- Carries the linear guide on which a cart's sprung wheel unit moves up and down, and holds the top of its spring.
- Stands across a folded sheet channel, 98 mm wide inside, with 5 mm inner bend radii and 4 mm walls. Datum: the channel's floor, in the middle.
- The guide block bolts to one face. Its four M5 threads, only 6 mm deep, are at ±16 mm, 21.25 and 57.25 mm up.
- A 6 mm thick cap lies on top of the plate, its underside 64.5 mm up. The spring pushes it upward with up to 771 N, 37 mm to one side and 22 mm in front of the plate's middle plane.
- A shoulder screw with an M6 thread comes up through the floor on the centre line.
- Wheel forces put up to 92 N m on the guide block, sideways or lengthwise.
- 240 a year.

92 N m in either direction rules out a folded sheet tab. This is a solid 5052 plate, 97.5 x 64.5 x 12 mm, that fills the channel and braces its walls. At the full 98 mm it would have no play, and a channel folded 0.3 mm narrow would not let it in. The 0.5 mm of play lets it in, and the side screws then draw the walls against it. Lengthwise the moment bends it: with two block holes taken out, about 2,080 mm³ remain, and the stress is 44 MPa.

The thickness also suits the screws. An M5 x 16 passes 12 mm and enters the guide block by 4 mm, short of the 6 mm floor. The edges have room for M6 threads: two in the foot besides the shoulder screw's, and two in each side. A sideways moment then goes into the channel walls as 92 / 0.0975 = 940 N a side.

Two M5 threads in the top, 30 and 43 mm off centre, straddle the spring's line. The cap levers on them, so they are 12 mm deep. The lower corners are cut 5 mm to clear the bends. It is laser-cut, then drilled in a jig.

CAD program (CadQuery, mm):

```python
"""Guide plate. Stands across the folded channel, and carries the guide's block and the spring's cap. The origin is on the channel's floor; BASE_Z, WEB_TOP and WEB_SIDE_Z are heights above the ground."""

import cadquery as cq

BASE_Z = 257
BASE_T = 6
FLOAT_UP = 4.5
BASE_TOP = BASE_Z + BASE_T
HAT_Z = BASE_TOP + FLOAT_UP
HAT_T = 4
HAT_R = 5
HAT_W = 106
DECK_Z = HAT_Z + HAT_T
BLOCK_L = 77.5
BLOCK_BOLTS = [(y, z) for y in (-16, 16) for z in (-18, 18)]
BLOCK_Z = DECK_Z + 0.5 + BLOCK_L / 2
WEB_T, WEB_W, WEB_TOP, WEB_FOOT_Y, WEB_SIDE_Z = 12, HAT_W - 2 * HAT_T - 0.5, 336, (-26, 26), (290, 310)  # the guide plate, with 0.5 mm of play in the channel
CELL_CAP_BOLT_Y = (30, 43)
PITCH = {3: 0.5, 4: 0.7, 5: 0.8, 6: 1, 8: 1.25, 10: 1}
CLEAR = {3: 3.4, 4: 4.5, 5: 5.5, 6: 6.6, 8: 9}
WEB_H = WEB_TOP - DECK_Z
# at, along, d, depth, thread
WEB_HOLES = [
    *(((0, y, 0), (0, 0, 1), 6, 16.5, 14) for y in (0, *WEB_FOOT_Y)),
    *(((0, j * WEB_W / 2, z - DECK_Z), (0, -j, 0), 6, 16.5, 14) for j in (1, -1) for z in WEB_SIDE_Z),
    *(((0, y, WEB_H), (0, 0, -1), 5, 14, 12) for y in CELL_CAP_BOLT_Y),
]


def tapped_hole(at, along, d, depth, thread):
    """The space of a tapped blind hole, with the drill's tip."""
    core = d - PITCH[d]
    profile = [(0, 0), (d / 2, 0), (d / 2, thread), (core / 2, thread), (core / 2, depth), (0, depth + 0.3 * core)]
    hole = cq.Workplane("XZ").polyline(profile).close().revolve(360, (0, 0, 0), (0, 1, 0))
    return hole.val().moved(cq.Plane(origin=at, normal=along).location)


half = [(WEB_W / 2 - HAT_R, 0), (WEB_W / 2, HAT_R), (WEB_W / 2, WEB_H)]
result = (
    cq.Workplane("YZ")
    .polyline(half + [(-y, z) for y, z in half[::-1]])
    .close()
    .pushPoints([(y, BLOCK_Z + z - DECK_Z) for y, z in BLOCK_BOLTS])
    .circle(CLEAR[5] / 2)
    .extrude(WEB_T / 2, both=True)
)
for hole in WEB_HOLES:
    result = result.cut(tapped_hole(*hole))
```
